Service staff need to get at the controllers of a mobile robot from above. The aluminium deck, 12 mm thick, has an opening for this: 132 mm along the robot and 336 mm across, with 6 mm corners. We need its cover.

From the opening's centre: the wall of the lift housing stands on the deck 72 mm ahead, parallel to the long side. The deck is free for 40 mm or more on the other three sides. M4 threads in it are possible anywhere at least 5 mm from the opening. Above the deck, keep below 10 mm. Someone may lean on the cover with 250 N. It is opened a few times a year, indoors, by hand. 120 a year.

A flat plate is enough here. Taking only a strip 132 mm wide across the short span, 250 N in the middle gives 250 × 132/4 = 8250 N mm and 94 MPa in 2 mm steel, so I use 2 mm DC01, laser-cut and powder-coated.

The housing wall decides the outline. Ahead there are only 6 mm between opening and wall, so the cover laps the long sides by 4 mm and stays 2 mm off the wall. No screw fits there. At the short ends it laps 18 mm, and the four screws go there, in 4.5 mm holes at 100 by 354 mm. The whole cover is 140 by 372 mm.

The corners have 10 mm radii. The upper and lower edges must be broken by 0.4 mm all round before coating, since hands lift the cover off. The program leaves this out and builds them sharp, so the drawing has to ask for it.

The part in CadQuery (millimetres):

```python
"""Hatch. Over the controller tray."""

import cadquery as cq

SHEET = 2
HATCH_SIZE = (140, 372)
HATCH_PITCH = (100, 354)
CLEAR = {3: 3.4, 4: 4.5, 5: 5.5, 6: 6.6, 8: 9, 10: 11, 12: 13.5}


result = (
    cq.Workplane("XY")
    .box(*HATCH_SIZE, SHEET, centered=(True, True, False))
    .edges("|Z")
    .fillet(10)
    .faces(">Z")
    .workplane(origin=(0, 0, SHEET))
    .rarray(*HATCH_PITCH, 2, 2)
    .hole(CLEAR[4])
)
```
